On the leaning neck of a pool cleaner a float arm has to hinge, and swing a little round the neck too; this part carries it. Stations run along the neck's axis. The neck is 50 mm across, with a shoulder at 113.2 and another turning sleeve from 140.3. Two lugs on the shoulder, 6 mm wide and centred 18 mm above the crosswise plane through the axis, reach station 118 and must stop the swing at 8 degrees each way. The hinge pin is 5.6 mm, crosswise, at station 115 and 60 mm above the axis. The arm's two eyes have a radius of 8 mm and stand 46 mm apart. Out of water the arm's heels, 12 mm from the pin and about 26 out to each side, need a rest. Lifted by 122 degrees, lugs 20 mm out stop against this part. The float lifts with 0.9 N at 156 mm. Wet, sandy running; 30,000 a year.

The loads are small and the bearings run wet, so PP on the plain neck will do. The sleeve has a bore of 50.6 mm at its tightest, 56 mm outside, and runs from station 113.5 to 140. Two notches in its lower rim are wider than the lugs by the 8 degrees of swing to each side.

A 3 mm web reaches out to a barrel 45.2 mm long, which leaves 0.4 mm at each eye. The web slopes by 9 degrees, with two gussets 2 mm thick behind it. From 8.5 mm behind the pin's axis, clear of the eyes, it widens into two ears, 28 mm out, on which the heels rest. Its back takes the arm's lugs at the top of the lift.

The mould's parting follows the sloping web and the sleeve has draft both ways from it. Two slides core the barrel to 5.9 mm.

The part in build123d (millimetres):

```python
"""Float collar. Z is the station along the neck's axis; what lies above that axis is drawn towards -Y."""

import math
from build123d import *

DRAFT = math.tan(math.radians(0.6))  # long cores and ribs
HUB_DRAFT = math.tan(math.radians(0.9))
PLAY = 0.3  # wet plain bearings
LEAD_IN = 0.5
NECK_R, NECK_TOP = 25, 212
LUG_Y, LUG_W, LUG_TOP = -18, 6, 118
SLEEVE_R, COLLAR_FROM, COLLAR_TO = 28, 113.5, 140
COLLAR_SWING = 8  # to each side
HINGE_OUT, HINGE_AT, BARREL_R, BARREL_HALF, WEB_T = 60, 115, 4.4, 22.6, 3
GUSSET_X, GUSSET_T = 12, 2
WEB_RISE, EAR_X, HEEL_R = 9, 28, 12
PIN_R = 2.8
EYE_R = 8
WEB_ROOT = HINGE_AT + (HINGE_OUT - SLEEVE_R + 6) * math.tan(math.radians(WEB_RISE))
SIDES = (1, -1)


def outline(plane, *corners):
    """A closed sketch through corners (u, v) or (u, v, corner radius)."""
    with BuildSketch() as flat:
        Polygon(*[c[:2] for c in corners], align=None)
        for u, v, radius in (c for c in corners if len(c) == 3):
            fillet(flat.vertices().sort_by_distance((u, v, 0))[0], radius)
    return plane * flat.sketch


def profile(*corners):
    """Half a section (radius, height), to be revolved about Z."""
    return outline(Plane.XZ, *corners)


def polar(radius, degrees):
    return radius * math.cos(math.radians(degrees)), radius * math.sin(math.radians(degrees))


def sleeve(start, end, parting, tightest):
    """A hub that turns on the neck: its outside has draft both ways from the parting, its bore from its tightest place."""
    bore = NECK_R + PLAY
    return profile((bore + (tightest - start) * HUB_DRAFT + 0.3, start), (SLEEVE_R - (parting - start) * HUB_DRAFT, start), (SLEEVE_R, parting),
                   (SLEEVE_R - (end - parting) * HUB_DRAFT, end, 0.6), (bore + (end - tightest) * HUB_DRAFT, end), (bore, tightest))


# The notch's near side meets the lug's outer corner, its far side the inner one
near = math.degrees(math.asin((LUG_Y + LUG_W / 2) / SLEEVE_R)) + COLLAR_SWING
far = math.degrees(math.asin((LUG_Y - LUG_W / 2) / (NECK_R + PLAY))) - COLLAR_SWING
web = Plane((0, -HINGE_OUT, HINGE_AT)).rotated((WEB_RISE, 0, 0))
clear = EYE_R + 0.5
with BuildPart() as collar:
    # The web, with an ear on each side on which the arm's heels rest out of the water
    right = [(BARREL_HALF, 0), (BARREL_HALF, clear), (EAR_X, clear), (EAR_X, HEEL_R, 1.5), (BARREL_HALF, HEEL_R + 6, 3), (BARREL_HALF, HINGE_OUT - 10)]
    extrude(outline(web, *right, *[(-c[0], *c[1:]) for c in reversed(right)]), amount=WEB_T / 2, both=True)
    with Locations((0, -HINGE_OUT, HINGE_AT)):
        Cylinder(BARREL_R, 2 * BARREL_HALF, rotation=(0, 90, 0))
    root = -math.sqrt((SLEEVE_R - 2) ** 2 - (GUSSET_X + GUSSET_T) ** 2)
    for side in SIDES:
        # Gussets behind the web
        with BuildPart():
            extrude(outline(Plane.YZ, (3 - HINGE_OUT, HINGE_AT + 0.5), (root, WEB_ROOT), (root, COLLAR_TO - 3)), amount=BARREL_HALF, both=True)
            foot, crest = GUSSET_T / 2 + 0.1, GUSSET_T / 2 + 0.1 - (COLLAR_TO - HINGE_AT) * HUB_DRAFT
            blade = outline(Plane.XZ, *[(side * GUSSET_X + x, s) for x, s in ((-foot, HINGE_AT), (foot, HINGE_AT), (crest, COLLAR_TO), (-crest, COLLAR_TO))])
            extrude(blade, amount=HINGE_OUT, both=True, mode=Mode.INTERSECT)
    Cylinder(SLEEVE_R - 1, 2 * NECK_TOP, mode=Mode.SUBTRACT)
    revolve(sleeve(COLLAR_FROM, COLLAR_TO, WEB_ROOT, WEB_ROOT), Axis.Z)
    for side in SIDES:
        notch = [polar(r, a) for r, a in ((NECK_R - 2, near), (SLEEVE_R + 1, near), (SLEEVE_R + 1, (near + far) / 2), (SLEEVE_R + 1, far), (NECK_R - 2, far))]
        extrude(outline(Plane.XY.offset(COLLAR_FROM), *[(side * x, y) for x, y in notch]), amount=LUG_TOP + PLAY - COLLAR_FROM, dir=(0, 0, 1), mode=Mode.SUBTRACT)
    bore = PIN_R + 0.15
    mouth = bore + BARREL_HALF * DRAFT
    revolve(outline(Plane.XY.offset(HINGE_AT), *[(x, r - HINGE_OUT) for x, r in ((-BARREL_HALF, 0), (BARREL_HALF, 0), (BARREL_HALF, mouth + 0.3), (BARREL_HALF - LEAD_IN, mouth), (0, bore),
                                                                               (LEAD_IN - BARREL_HALF, mouth), (-BARREL_HALF, mouth + 0.3))]),
            Axis((0, -HINGE_OUT, HINGE_AT), (1, 0, 0)), mode=Mode.SUBTRACT)

result = collar.part
```
